Four posts carry the equipment housing of a racing quadcopter above its battery, so 2,000 are made a year. Each stands between two 1.5 mm plates whose facing surfaces are 30 mm apart, at x ±22 and y ±43.5 mm from the craft's middle. An M3 × 6 screw comes through each plate on the post's axis. A battery 34 mm wide slides out lengthwise between the posts. In the worst knock one post takes 18 N sideways at its upper end and a pull of 60 N. Hands, straps and wires rub against it, and mass should be low.

Bending from the sideways knock is the load to check. The post is turned from aluminium 6061-T6 bar, with 6 mm collars at the ends and a 4.8 mm waist. Where the waist still surrounds the thread, 18 N × 25 mm over 9.2 mm³ gives 49 MPa, and the pull adds about 5 MPa. That is far below the metal's yield, so the waist can save about 0.6 g a post.

The collars spread the clamping force on the thin plates. They leave 38 mm between opposite posts for the 34 mm battery. A round outside with ramps from collar to waist has no corner to catch a strap or wire.

Each end is threaded 7 mm deep, and a screw uses 4.5 mm of it. The middle stays solid. The outside and one end are turned first, then the post is held in a collet for the other end. Red anodising finishes it.

The model, in OpenSCAD:

```openscad
// Red post. The origin is at the centre of its lower end, not at the craft's middle, and +Z runs up the post.

$fn = 96;

THREAD_D = 3;
TAP_DRILL_D = 2.5;
POST_L = 30;
POST_D = 6;
POST_WAIST_D = 4.8;
POST_COLLAR_L = 4;
POST_RAMP_L = 1;
POST_THREAD_L = 7;
POST_DRILL_L = 9.5;
DRILL_POINT = 118;
DRILL_TIP_L = TAP_DRILL_D / 2 / tan(DRILL_POINT / 2);
EDGE_BREAK = 0.3;
THREAD_LEAD_D = 3.4;

r = POST_D / 2;
waist = POST_WAIST_D / 2;
lead = (THREAD_LEAD_D - THREAD_D) / 2;

// Lower half of the profile, from the drill's tip down the bore and up the outside to the waist
lower = [
    [0, POST_DRILL_L + DRILL_TIP_L],
    [TAP_DRILL_D / 2, POST_DRILL_L],
    [TAP_DRILL_D / 2, POST_THREAD_L],
    [THREAD_D / 2, POST_THREAD_L],
    [THREAD_D / 2, lead],
    [THREAD_LEAD_D / 2, 0],
    [r - EDGE_BREAK, 0],
    [r, EDGE_BREAK],
    [r, POST_COLLAR_L],
    [waist, POST_COLLAR_L + POST_RAMP_L]
];

// Upper half, mirrored about the middle of the post
upper = [for (i = [len(lower) - 1 : -1 : 0]) [lower[i][0], POST_L - lower[i][1]]];

module post() {
    rotate_extrude()
        polygon(concat(lower, upper));
}

post();
```
